Beside each end of a microplate stands a post that carries a height-adjustable stop for the sealing sheet. Design the post. Heights are from the tray's top; x runs outward from the plate's middle.

- Tray: flat; two M3 screws come up through it at x 70, 14.6 mm apart, and enter 6.5 mm.
- Sheet stop: a strip 8.8 mm wide, 3.04 mm thick and 27.5 mm high, with an M3 thread 8.5 mm above its lower end. It rises 17 mm from the tray, no further, without twisting, and may not stick out toward the plate.
- Thumbscrew: M3, from outside. It has 5.8 mm of thread below a 5 mm collar, and its head ends 4.5 mm beyond the collar's seat. The strip needs about 3 mm of that thread.
- Plate nest: edge at x 66.5, lifted straight up.
- Case wall: x 79, passed as the drawer moves.
- Wiped with 70% ethanol.
- 2,000 a year, two per machine.

Between nest and case wall there are 12.5 mm, and the thumbscrew's head takes 4.5 mm of them. A 6 mm thick post, from x 67 to 73, leaves 0.5 mm at the nest and 1.5 mm at the wall.

It is milled from 6061-T6, because it needs a channel, a slot and tapped holes in a small block. Anodising protects it against wiping.

The channel is 9.2 × 3.2 mm and runs the full height, so a cutter passes straight through. The strip has 0.2 mm a side, which keeps it from twisting, and lies just below the post's inner face. Behind it, 2.8 mm of wall is clamped between strip and collar, and 3 mm of screw is left for the strip's thread.

The slot is 3.4 mm wide and ends 27 mm up. It stops the M3 screw at 25.5 mm, after a rise of 17 mm. The post is 30.5 mm high, so a fully raised strip still has 13.5 mm in the channel.

The two tapped holes sit midway in the 5.4 mm legs beside the channel.

CAD program (OpenSCAD, mm):

```openscad
// Upright. z = 0 is the tray's top; x = 0 is the post's middle, 70 mm out from the plate's, and +x points outward.

$fn = 96;

UPRIGHT = [6, 20, 30.5];
UPRIGHT_LEG = 7.3;
CHANNEL = [3.2, 9.2];
THUMB_Z = 8.5;
GUIDE_RISE = 17;
PITCH = 0.5;  // M3
CLEAR = 3.4;  // M3
SIDES = [1, -1];
eps = 0.01;

thick = UPRIGHT[0];
wide = UPRIGHT[1];
high = UPRIGHT[2];

// The upright's outline, seen along x, with its top corners chamfered.
module outline(c) {
    polygon([
        [-wide / 2, 0],
        [wide / 2, 0],
        [wide / 2, high - c],
        [wide / 2 - c, high],
        [-wide / 2 + c, high],
        [-wide / 2, high - c]
    ]);
}

// An upright slot, centred on the origin.
module slot(length, d) {
    hull()
        for (j = SIDES)
            translate([0, j * length / 2])
                circle(d = d);
}

// A tapped hole that goes up from z = 0 and ends in the drill's cone.
module blind_tap(d, depth) {
    drill = d - PITCH;
    drilled = depth + 3 * PITCH;
    rotate_extrude()
        polygon([
            [0, -eps],
            [d / 2, -eps],
            [d / 2, depth],
            [drill / 2, depth],
            [drill / 2, drilled],
            [0, drilled + 0.3 * drill]
        ]);
}

difference() {
    rotate([90, 0, 90])
        linear_extrude(thick, center = true)
            outline(1.5);

    translate([-thick / 2 - eps, -CHANNEL[1] / 2, -eps])
        cube([CHANNEL[0] + eps, CHANNEL[1], high + 2 * eps]);

    translate([0, 0, THUMB_Z + GUIDE_RISE / 2 - 1.7])
        rotate([90, 0, 90])
            linear_extrude(thick)
                slot(GUIDE_RISE + 3, CLEAR);

    for (j = SIDES)
        translate([0, j * UPRIGHT_LEG, 0])
            blind_tap(3, 8);
}
```
